Please design the needle that sets how fast air leaves an air cylinder's end cushion. A fitter turns it from outside, and it must neither creep nor come out under 10 bar.

It sits in a stepped well in the aluminium cap. Depths from the cap's side face:
- retaining ring in a 10 mm bore, its underside at 1.85 mm
- M10x0.5 thread from 2 to 8.75 mm
- 6 mm reamed bore from 10.2 to 15.8 mm, to be sealed by an O-ring 3.5 x 1.5
- a 2 mm drilling that brings the trapped air into that bore, from 13.5 to 15.5 mm
- a sharp-edged 2.5 mm seat at 16.3 mm, with the outlet below.

Shut, it must close the seat. Fully open, it should pass as much as the drilling. Two per cylinder, 40,000 a year.

Turned brass C360, nickel plated, with a broached socket for a 2.5 mm key. The M10x0.5 thread sits on a 4 mm head, and its fine pitch gives three turns over a 1.5 mm lift. Shut, the top lies 3.35 mm deep; open, it meets the retaining ring at 1.85 mm.

The tip is a cone of 20° a side, from 3.5 to 1.2 mm. At full lift the gap, square to the cone, is 1.5 × sin 20° = 0.51 mm, so π × 0.51 × (2.5 − 0.51 × cos 20°) = 3.2 mm² is open, against 3.1 mm² for the drilling.

Below the head a 5.9 mm land guides the needle in the 6 mm bore. Its groove, 3.6 mm in diameter, leaves 1.2 mm for the 1.5 mm cord: 20% squeeze, which also gives the friction that holds the setting. The groove lies 8 to 10 mm below the top, so even shut it stays just above the drilling.

CAD program (FreeCAD, mm):

```python
"""Cushion needle: z = 0 at its top, +z out of the well."""

import math

import FreeCAD as App
import Part
from FreeCAD import Vector

DRILL_ANGLE = 140
EDGE = 0.3  # broken edges
CLIP_GROOVE_W = 0.9
CLIP_DEPTH = 1
CLIP_WIRE = 0.8
NEEDLE_M = 10
SEAT_D = 2.5
SEAT_DEPTH = 16.3
KEY_AF = 2.55  # socket for a 2.5 mm key
NEEDLE_HEAD_L, KEY_L, KEY_PILOT_D, KEY_PILOT_L = 4, 2.5, 2.6, 3  # the head carries the thread
LAND_D, LAND_END, NEEDLE_GROOVE_D, NEEDLE_GROOVE = 5.9, 10.7, 3.6, (-10, -8)  # for an O-ring 3.5 x 1.5
STEM_D, TIP_D, TIP_ANGLE = 3.5, 1.2, 20
NEEDLE_LIFT = 1.5  # from shut to the retaining ring
NEEDLE_SHUT = CLIP_DEPTH + CLIP_GROOVE_W / 2 + CLIP_WIRE / 2 + NEEDLE_LIFT  # depth of its top


def slope(length, angle):
    return length * math.tan(math.radians(angle))


def point(d):
    """Length of a drill's point."""
    return slope(d / 2, 90 - DRILL_ANGLE / 2)


def section(*corners):
    """Half section of a round piece, from (diameter, z) corners."""
    points = [Vector(d / 2, 0, z) for d, z in corners]
    return Part.Face(Part.makePolygon(points + points[:1]))


def band(inner, outer, span):
    """Half section of a groove or plain ring."""
    return section((inner, span[0]), (outer, span[0]), (outer, span[1]), (inner, span[1]))


def revolve(face):
    return face.revolve(Vector(0, 0, 0), Vector(0, 0, 1), 360)


CONE_START = NEEDLE_SHUT - SEAT_DEPTH + (STEM_D - SEAT_D) / 2 / slope(1, TIP_ANGLE)
NEEDLE_TIP = CONE_START - (STEM_D - TIP_D) / 2 / slope(1, TIP_ANGLE)
NEEDLE_OUTLINE = [(TIP_D, NEEDLE_TIP), (STEM_D, CONE_START), (STEM_D, -LAND_END), (LAND_D, -LAND_END), (LAND_D, -NEEDLE_HEAD_L),
                  (NEEDLE_M - 2 * EDGE, -NEEDLE_HEAD_L), (NEEDLE_M, EDGE - NEEDLE_HEAD_L), (NEEDLE_M, 0)]

needle = revolve(section((0, NEEDLE_TIP), *NEEDLE_OUTLINE, (0, 0)))
needle = needle.cut(revolve(band(NEEDLE_GROOVE_D, NEEDLE_M, NEEDLE_GROOVE)))
needle = needle.cut(revolve(section((0, 0), (KEY_PILOT_D, 0), (KEY_PILOT_D, -KEY_PILOT_L), (0, -KEY_PILOT_L - point(KEY_PILOT_D)))))

key_r = KEY_AF / 2 / math.cos(math.radians(30))
corners = [Vector(key_r * math.cos(math.radians(a)), key_r * math.sin(math.radians(a)), 0) for a in range(0, 360, 60)]
socket = Part.Face(Part.makePolygon(corners + corners[:1])).extrude(Vector(0, 0, -KEY_L))
needle = needle.cut(socket)

result = needle
Part.show(result)
```
